A welded cutting table stands on three pairs of legs. This member ties the two legs of a pair together near the floor.

Datum: the middle of its length, 215 mm above the floor.
- The legs are 100 mm square steel tubes, with 1,566 mm clear between them.
- At the table's ends its outer face lies flush with the legs. A sheet panel bears on that face and is held at 18 and 700 mm to each side of the datum, by M4 screws.
- A hot-air hose of about 1 kg hangs below, from a clamp with a 15 mm long M6 stud. It passes 230 mm to one side, left or right depending on which way round the member stands.
- A sudden stop of the machine's carriage puts up to 1,000 N along it.
- Indoors, dusty. 180 a year, one design for all three places.

The member only has to keep two legs at their distance and offer somewhere to fix a panel and a hose. I take 40 x 40 x 4 square tube in S235, sawn to 1,566 mm and welded between the legs. The load is no issue: 1,000 N on about 500 mm² beside the holes is 2 MPa. The wall is chosen for the threads. An M4 thread cut straight through 4 mm has more than five turns, so the panel needs no nuts.

Four such holes lie at mid-height of the outer face, at 18 and 700 mm to each side. An M6 stud wants more depth than the wall gives, so the underside has 9 mm holes for rivet nuts. There is one at 230 mm on each side, so the same piece fits whichever way round it stands. The 9 mm holes are drilled before welding, so that hot air can leave the tube as its last seam closes. The M4 holes are drilled and tapped after welding, when the frame has stopped moving.

CAD program (OpenSCAD, mm):

```openscad
// Cross stretcher.

$fn = 96;
eps = 0.01;

SIDES = [1, -1];
RIVET_HOLE = 9;
LEG_TUBE = [100, 100, 4];
BAR_TUBE = [40, 40, 4];
LEG_X = 833;
EXHAUST_X = 230;
END_LOW_X = [18, 700];

module rounded_rectangle(wide, high, r) {
    offset(r = r)
        square([wide - 2 * r, high - 2 * r], center = true);
}

// A hole up along z from the face at z = 0.
module hole(d, depth) {
    translate([0, 0, -eps])
        cylinder(d = d, h = depth + eps);
}

// A length of hollow section along x, with the corner radii of the stock.
module tube(size, length) {
    wide = size[0];
    high = size[1];
    wall = size[2];
    rotate([90, 0, 90])
        linear_extrude(length, center = true)
            difference() {
                rounded_rectangle(wide, high, 2 * wall);
                rounded_rectangle(wide - 2 * wall, high - 2 * wall, wall);
            }
}

difference() {
    tube(BAR_TUBE, 2 * LEG_X - LEG_TUBE[0]);

    for (x = END_LOW_X, s = SIDES)
        translate([s * x, -BAR_TUBE[0] / 2, 0])
            rotate([-90, 0, 0])
                hole(4, BAR_TUBE[2] + 1);

    for (s = SIDES)
        translate([s * EXHAUST_X, 0, -BAR_TUBE[1] / 2])
            hole(RIVET_HOLE, BAR_TUBE[2] + 1);
}
```
